This arm carries one motor of a camera quadcopter that is often crashed, and must be replaceable in the field. Positions are from the motor's axis, x outward along the arm, y to the left seen from above.

- Motor on top: four M3 screws on a 19 mm circle, at 45° to x. A 9 mm washer on its shaft must come out downward through the arm.
- Root: clamped between two plates 6 mm apart, by M3 screws at (-122.3, 0) and (-112.4, 25.5). The plates' edge lies about 112 mm from the motor.
- A screw head, 5.7 mm across, hangs from the upper plate at (-134, 0). The arm must slide outward past it.
- The next arm's root comes within 0.1 mm of the line through (-155.6, 0) and (-140.6, -15). This arm must stay on its own side of that line.
- The motor's bell is 33.2 mm across and needs some guard at the tip.
- A lead cover 9.2 mm wide is stuck on top.
- Thrust: 22 N upward. The motor should rise no more than about 1.5 mm.
- As light as possible; 6,000 a year.

Thrust makes 22 N x 112 mm = 2.5 N m at the root. The depth is limited to 6 mm, so stiffness must come from the material: aluminium 7075, milled and anodised.

A solid bar would waste weight near mid-depth. I pocket it 4.8 mm deep from below, which leaves a 1.2 mm skin and a flat top for the lead cover. Zigzag ribs of 1.2 mm stiffen it against twist. The side walls thin from 3 mm at the root to 1.4 mm at the motor, as the bending moment falls. The root section, 14 mm wide, has about 153 mm⁴ and sees some 57 MPa; the motor rises about 1 mm.

An open slot 6.5 mm wide lets the arm pass the hanging screw head. The 10 mm hole under the motor passes the washer. On one side the tip reaches 22.5 mm from the axis, 5.9 mm beyond the bell, so there it meets an obstacle before the bell does. Inner corners have a 1.7 mm radius to suit the end mill.

The part in build123d (millimetres):

```python
"""Mirrored arm."""

import math
from build123d import *

MOTOR_XY = 110                      # true X, 311 across the diagonal
MOTOR_U = MOTOR_XY * math.sqrt(2)   # along an arm, from the centre
ARM_T = 6
M3_HOLE = 3.2
POST_X = 48.5
POST_Y = 12.5
CLAMP_XY = 23.5                     # each arm's screw into its press nut
STACK = 30.5                        # standard pattern of flight stacks
STACK_HEAD_HOLE = 6.5               # a stack screw's head passes the bottom plate, and lies in an open slot of the arm
QUADRANTS = [(1, 1), (1, -1), (-1, -1), (-1, 1)]    # front left, front right, rear right, rear left
ARM_ROOT = [(36.5, 24.5), (52, 15), (52, 9), (46, 7), (28, 9), (16, 6.5), (0.1, 13), (0.1, 21.5), (13.7, 21.5)]    # outline of the root, in the frame's x and y
ARM_BLADE = [(-19, 5.5), (-10.5, 11), (22.5, 11), (22.5, 8), (19, 0.8), (16.8, 0.3), (8.5, -11), (-10.5, -11), (-19, -5.5)]
ARM_SHAFT_HOLE = 10                 # the shaft's screw and washer come out through it
ARM_R = 1.7                         # a little over the end mill's radius
ARM_SKIN, ARM_RIB = 1.2, 1.2        # over and between the pockets
TRUSS_U, TRUSS_BAYS, TRUSS_WALLS = (-119, -12), 11, (3, 1.4)      # a zigzag of ribs against twist; the side walls thin from root to motor
ARM_ROOT_POCKETS = [[(28.5, 11), (44, 9.2), (44, 17.5), (37, 21.5), (28.5, 18)], [(1.8, 14.1), (6, 12.4), (13.4, 19.8), (1.8, 19.8)], [(15.6, 8.2), (26.5, 10.6), (26.5, 19.1)]]
ARM_TIP_POCKET = [(10.5, 9.5), (21.5, 9.5), (10.5, -5.5)]
MOTOR_PCD = 19                      # 4 x M3, the standard of 28 mm motors


def corners(x, y):
    return [(sx * x, sy * y) for sx, sy in QUADRANTS]


def outline(points, radius=0.0):
    """A polygon with its corners rounded."""
    area = sum(a[0] * b[1] - a[1] * b[0] for a, b in zip(points, points[1:] + points[:1]))
    with BuildSketch() as shape:
        Polygon(*(points if area > 0 else points[::-1]), align=None)
        if radius:
            fillet(shape.vertices(), radius)
    return shape.sketch


def on_arm(x, y):
    """From the frame's x and y to along and across the front left arm, measured from its motor."""
    return (x + y) / math.sqrt(2) - MOTOR_U, (y - x) / math.sqrt(2)


STACK_HOLES = corners(STACK / 2, STACK / 2)
CLAMP_HOLES = corners(CLAMP_XY, CLAMP_XY)
POST_HOLES = corners(POST_X, POST_Y)
MOTOR_HOLES = corners(MOTOR_PCD / 8 ** 0.5, MOTOR_PCD / 8 ** 0.5)
ARM_EDGE = [on_arm(*p) for p in ARM_ROOT] + ARM_BLADE
ARM_HOLES = [on_arm(*CLAMP_HOLES[0]), on_arm(*POST_HOLES[0]), *MOTOR_HOLES]


def truss_node(k):
    """Where two ribs meet, at one side wall and the other in turn."""
    share = k / TRUSS_BAYS
    u, wall = (start + (end - start) * share for start, end in (TRUSS_U, TRUSS_WALLS))
    (root_u, root_w), (neck_u, neck_w) = ARM_EDGE[0], ARM_EDGE[-1]
    tapered = neck_w + (root_w - neck_w) * (u - neck_u) / (root_u - neck_u)
    return (u, -neck_w - wall + ARM_RIB / 2) if k % 2 else (u, tapered + wall - ARM_RIB / 2)


def arm_pockets():
    with BuildSketch() as pockets:
        for k in range(TRUSS_BAYS - 1):
            with BuildSketch(mode=Mode.PRIVATE) as bay:
                add(outline([truss_node(k + step) for step in range(3)]))
                offset(amount=-ARM_RIB / 2)
                fillet(bay.vertices(), ARM_R)
            add(bay.sketch)
        for points in ARM_ROOT_POCKETS:
            add(outline([on_arm(*p) for p in points], ARM_R))
        add(outline(ARM_TIP_POCKET, ARM_R))
    return pockets.sketch


def make_arm():
    """Front left and rear right, about its motor's axis. With its two screws out it slides from between the plates."""
    with BuildPart() as arm:
        with BuildSketch() as shape:
            add(outline(ARM_EDGE))
            with Locations(on_arm(*STACK_HOLES[0])):
                Rectangle(STACK, STACK_HEAD_HOLE, align=(Align.MAX, Align.CENTER), mode=Mode.SUBTRACT)
            fillet([v for v in shape.vertices() if math.dist((v.X, v.Y), on_arm(*STACK_HOLES[0])) > STACK_HEAD_HOLE * 0.6], ARM_R)
            with Locations(on_arm(*STACK_HOLES[0])):
                Circle(STACK_HEAD_HOLE / 2, mode=Mode.SUBTRACT)
        extrude(amount=ARM_T)
        extrude(arm_pockets(), ARM_T - ARM_SKIN, mode=Mode.SUBTRACT)
        with Locations(*ARM_HOLES):
            Hole(M3_HOLE / 2)
        Hole(ARM_SHAFT_HOLE / 2)
    return arm.part


other = make_arm()
with BuildPart() as arm:
    add(other)
    mirror(about=Plane.XZ, mode=Mode.REPLACE)

result = arm.part
```
